- Part of a check flap in a fire monitor's water inlet. It holds the flap's rubber facing against its backing plate while water rushes past at up to 12 bar.
- The facing is 62 mm across and 3 mm thick, with a 5 mm hole in the middle.
- An M5 button-head screw, with a 9.5 mm head, goes through washer and facing into the plate.
- When the flap shuts, the facing's rim lands on the end of a hose coupling with a 52 mm bore. The washer then lies inside that bore. The flap hangs loosely and can land a little off centre.
- Fresh water and foam.
- 300 a year.

The screw's head alone would hold only the middle of the facing, and the stream could lift the rubber round it. The washer spreads the grip as far as the seat allows.

At 44 mm across it leaves 4 mm all round inside the coupling's 52 mm bore, so the loosely hung flap can land off centre without the washer catching the edge. The facing's outer 9 mm stay free to seal.

It is 2 mm thick, laser-cut from 304 sheet for the wet, and tumbled, so that no burr cuts the rubber. The 5.5 mm hole clears the M5 screw.

CAD program (OpenSCAD, mm):

```openscad
// Flap washer.

$fn = 96;

FLAP_WASHER = [44, 2];  // outside diameter, width
CLEAR_5 = 5.5;
eps = 0.01;

// A washer, spacer or seal.
module ring(bore, outside, width) {
    difference() {
        cylinder(d = outside, h = width);
        translate([0, 0, -eps])
            cylinder(d = bore, h = width + 2 * eps);
    }
}

ring(CLEAR_5, FLAP_WASHER[0], FLAP_WASHER[1]);
```
